A hand resting on a plush companion puppy should feel a heartbeat, which comes from a small motor on the torso wall spinning an unbalanced weight in paired bursts, 80 pairs a minute. The weight sits on a steel shaft 2 mm in diameter, knurled from 4 to 8 mm along it, that stands 9 mm out of the motor's face, where a collar of 6.1 mm diameter rises 1.6 mm; it may sweep a circle of 20 mm. It must give at least 2 N at 6000 rpm, start quickly on a stall torque of 3.6 N mm and never come off the shaft, indoors, and 100,000 are needed a year.

The force comes from mass times offset, so I want a dense metal in a half disc. Zinc can be die-cast to shape with its bore. A half disc of 7 mm radius and 4.5 mm thickness has about 6.6 g mm of unbalance. At 6000 rpm (628 rad/s) that gives 6.6e-6 × 628² = 2.6 N. The same shape in a plastic of 1.05 g/cm³ would give only 0.4 N.

The weight is about 2.5 g, with an inertia near 6e-8 kg m². Half the stall torque brings it to speed in about 0.02 s, not counting the rotor, which is short enough for separate beats.

A 5 mm hub surrounds the 2 mm bore. On the side away from the half disc its wall is only 1.5 mm, and there it is crimped onto the shaft. A 0.4 mm lead-in on the motor's side helps it on.

CAD program (CadQuery, mm):

```python
"""Heartbeat weight. z runs out along the shaft from the weight's inner face, which sits 3.5 mm from the motor's face."""

import cadquery as cq

DRAFT = 1
LEAD_IN = 0.4
FAR = 300
MOTOR_SHAFT = 2
WEIGHT_R = 7
WEIGHT_T = 4.5

half = cq.Workplane("XY").center(FAR / 2, 0).rect(FAR, 2 * FAR).extrude(WEIGHT_T, taper=-DRAFT)
hub = cq.Workplane("XY").circle(5 / 2).extrude(WEIGHT_T, taper=-DRAFT)

weight = (
    cq.Workplane("XY")
    .circle(WEIGHT_R)
    .extrude(WEIGHT_T, taper=-DRAFT)
    .intersect(half)
    .union(hub)
    .faces("<Z")
    .workplane(origin=(0, 0, 0))
    .hole(MOTOR_SHAFT)  # the thin side of its hub is crimped onto the shaft
    .faces("<Z")
    .edges("%CIRCLE")
    .edges(cq.selectors.RadiusNthSelector(0))
    .chamfer(LEAD_IN)
)

result = weight
```
